This removable front panel hides the gas pipe and valves of a 914 mm wide range, and lets in the air that the burners draw from the space behind it. With x from the centre line and heights from the deck, it fastens to two end caps, 912 mm apart over their outsides and with front flanges 24 mm wide, by 4.8 mm screws at x ±444, heights 13 and 197; valve stems of 8 mm come through at x −383, −304, 0 and 304, height 112. A tray 229 × 33 mm at x −300 and a drawer 178 × 75 mm at x 139 slide out along the deck, whose 1.5 mm edge should be hidden. The wall behind has air slots at x 0 and 304, height 40, and a 38 mm hole for watching the flames at x 166, height 124. A ledge overhangs at height 212, and the panel must draw out forwards under it; 2,000 a year, washed daily.

Almost everything here is an opening in a flat face, which suits one laser-cut sheet: 430 stainless, 1 mm thick, with shallow folds for stiffness. The ends turn back 10 mm round the end caps and the top turns back 12 mm between them. The ends are 913 mm apart inside, which leaves 0.5 mm of play at each cap; at 912 mm, just what the caps measure, a fold or cap slightly out of place would jam the panel. The panel is therefore 915 mm overall, which puts it 0.5 mm proud of the range at each side.

The face runs from 1.5 mm below the deck, which hides the deck's edge except across the notches for tray and drawer, 415 mm in all, up to 210 mm. That leaves 2 mm under the ledge, so with tray and drawer out, and the knobs and four screws off, the panel pulls straight out. To hide the deck's edge at the notches too, the fronts of tray and drawer must reach 2 mm below the deck's top, in front of the panel and over the full width of each notch; the model doesn't have these fronts yet.

The two left stems share a slot 117 × 38 mm. The other two have slots of 120 × 50 mm, much larger than the stems, so air enters round them too. Six slots of 69 × 21 mm near the top add about 8,100 mm², and two of 58 × 21 mm line up with those in the wall behind. The flame hole repeats at 38 mm. Notches for tray and drawer are 4 mm wider and higher than what slides through them.

The part in CadQuery (millimetres):

```python
"""Manifold cover."""

import cadquery as cq

HALF = 457
DECK_Z = 693
THIN = 1
SHEET = 1.5
INNER = HALF - THIN
PLAY = 0.5  # between each folded end and its end cap
FLANGE = 24
CLEAR = 5.3
EDGE_X = 444  # the line of screws along each side
COVER_TOP = 903
COVER_SCREW_Z = (706, 890)
VENT_X, VENT_Z, VENT_PITCH, LOW_VENT_Z, SIGHT_HOLE = 151, 879, 83, 733, (166, 817)
TRAY_X = -300
TRAY_W = 229
TRAY_H = 33
DRAWER_X = 139
DRAWER_W = 178
DRAWER_H = 75
DRAWERS = ((TRAY_X, TRAY_W, TRAY_H), (DRAWER_X, DRAWER_W, DRAWER_H))
KNOB_X = (-383, -304, 0, 304)
KNOB_Z = 805
HANDS = (-1, 1)


def block(xs, ys, zs):
    """A box between two limits along each axis."""
    (x0, x1), (y0, y1), (z0, z1) = xs, ys, zs
    return cq.Workplane("XY", origin=(x0, y0, z0)).box(x1 - x0, y1 - y0, z1 - z0, centered=False)


def notch(x, w, h, t):
    """An opening in the lower edge of an upright sheet."""
    return block((x - w / 2, x + w / 2), (0, t), (-5, h))


top = COVER_TOP - DECK_Z

# front sheet with its two sides folded back
height = (-SHEET, top - 2 * THIN)
cover = (
    block((-HALF - PLAY, HALF + PLAY), (0, 10), height)
    .edges("|Z and <Y")
    .fillet(2 * THIN)
    .cut(block((-INNER - PLAY, INNER + PLAY), (THIN, 10), height).edges("|Z and <Y").fillet(THIN))
)

# lip folded back along the top
width = (-INNER + FLANGE + 2, INNER - FLANGE - 2)
lip = (
    block(width, (0, 12), (top - 12, top))
    .edges("|X and <Y and >Z")
    .fillet(2 * THIN)
    .cut(block(width, (THIN, 12), (top - 12, top - THIN)).edges("|X and <Y and >Z").fillet(THIN))
)
cover = cover.union(lip)

for x, w, h in DRAWERS:
    cover = cover.cut(notch(x, w + 4, h + 4, THIN))

openings = (
    cq.Workplane("XZ", origin=(0, 0, -DECK_Z))
    .pushPoints([(VENT_X + (i - 2.5) * VENT_PITCH, VENT_Z) for i in range(6)])
    .slot2D(69, 21)
    .pushPoints([(x, KNOB_Z) for x in KNOB_X[2:]])
    .slot2D(120, 50)
    .pushPoints([(x, LOW_VENT_Z) for x in KNOB_X[2:]])
    .slot2D(58, 21)
    .pushPoints([(sum(KNOB_X[:2]) / 2, KNOB_Z)])
    .slot2D(KNOB_X[1] - KNOB_X[0] + 38, 38)
    .pushPoints([SIGHT_HOLE])
    .circle(19)
    .pushPoints([(hand * EDGE_X, z) for hand in HANDS for z in COVER_SCREW_Z])
    .circle(CLEAR / 2)
    .extrude(-THIN)
)

result = cover.cut(openings)
```
